- Job: the front cross member of a countertop grill's welded base frame. It also carries two of the six feet.
- Datum: its left end face, on the centreline.
- It fits between two side rails of 40 × 40 tube at the same level. A solid block of the same section ends the left one, and the part meets both. Their facing sides are 660 mm apart. From the front, the part's left end stands free for 5 mm, then meets the block over 20 and the rail over 15.
- Feet: M10 studs 25 long, pointing up, at 38 and 643 from the datum. Each foot is 32 across.
- On top lies the floor of a tray warmer, held by two 3.5 mm sheet screws at 18 and 618.
- Load: machine and meat weigh 257 kg. On an uneven counter four feet may carry it all, 630 N each.
- Environment: fat, steam, daily wet cleaning.
- 150 a year.

The rails are 40 × 40 tube, so the same section gives flush welds and one stock size. I take 304 with a 1.5 mm wall, sawn square to 660.

The worst foot stands 38 from the weld: 630 × 38 = 24 N m. The section modulus is 2,858 mm³, so the stress is about 8 MPa. The thin wall is ample.

It is too thin for an M10 thread, though, as 1.5 mm is a single turn. The underside therefore gets two 13 mm holes for M10 blind rivet nuts, at 38 and 643. The top wall gets two 2.7 mm pilots at 18 and 618, in which the sheet screws cut their own thread. All four holes are drilled in a jig from the left end, so the saw's tolerance does not shift feet against warmer.

The left end stands 5 mm in front of the block. A plain end leaves a slit of 3.5 × 37 mm there into the tube, open to fat and wash water, so a 304 strip of 5 × 40 × 1.5 shuts it. The strip lies on the tube's end, 1.5 mm past the datum, with its rear edge against the block's front. It is welded tight to tube and block once the tube stands in the frame, so saw and drilling jig still work from a plain end.

CAD program (CadQuery, mm):

```python
"""Front cross tube."""

import cadquery as cq

RIVET_NUT = {6: (9, 14), 8: (11, 16), 10: (13, 20)}  # hole, length
SHEET_PILOT = 2.7


def grid(firsts, seconds):
    return [(a, b) for a in firsts for b in seconds]


TUBE, TUBE_WALL, TUBE_R = 40, 1.5, 2
STRIP_W = 5  # the left end stands this far in front of the block
FOOT_H = 35
BASE_Z, BASE_TOP = FOOT_H + TUBE / 2, FOOT_H + TUBE
RIGHT_X = 372
LEFT_X = -328
PORTAL_Y = 551
CROSS_Y = (-280, -75)
FEET = [(RIGHT_X, 75), (LEFT_X, 75), (335, CROSS_Y[0]), (-270, CROSS_Y[0]), (130, PORTAL_Y), (-270, PORTAL_Y)]
WARMER_SCREWS = grid((-290, 310), CROSS_Y)

CROSS_AT = [(LEFT_X + TUBE / 2, y, BASE_Z) for y in CROSS_Y]
INNER_RIGHT = RIGHT_X - TUBE / 2


def about(datum, level):
    """A level workplane about the datum, for sizes that are measured in the machine."""
    x, y, z = datum
    return cq.Workplane("XY", origin=(-x, -y, level - z))


def section(length, w=TUBE, h=TUBE, wall=TUBE_WALL, r=TUBE_R):
    """Square tube from the origin along x."""
    outside = cq.Workplane("YZ").rect(w, h).extrude(length).edges("|X").fillet(r)
    inside = cq.Workplane("YZ").rect(w - 2 * wall, h - 2 * wall).extrude(length).edges("|X").fillet(r - wall)
    return outside.cut(inside)


def cross_tube(k, feet):
    screw_holes = about(CROSS_AT[k], BASE_TOP).pushPoints(WARMER_SCREWS[k::2]).circle(SHEET_PILOT / 2).extrude(-TUBE_WALL)
    tube = section(INNER_RIGHT - CROSS_AT[k][0]).cut(screw_holes)
    if feet:
        foot_holes = about(CROSS_AT[k], FOOT_H).pushPoints(feet).circle(RIVET_NUT[10][0] / 2).extrude(TUBE_WALL)
        tube = tube.cut(foot_holes)
    return tube


def make_front_cross_tube():  # a strip, welded on in the frame, shuts the left end in front of the block
    strip = (
        cq.Workplane("YZ")
        .center(-TUBE / 2 + STRIP_W / 2, 0)
        .rect(STRIP_W, TUBE)
        .extrude(-TUBE_WALL)
        .edges("|X and <Y")
        .fillet(TUBE_R)
    )
    return cross_tube(0, FEET[2:4]).union(strip)


result = make_front_cross_tube()
```
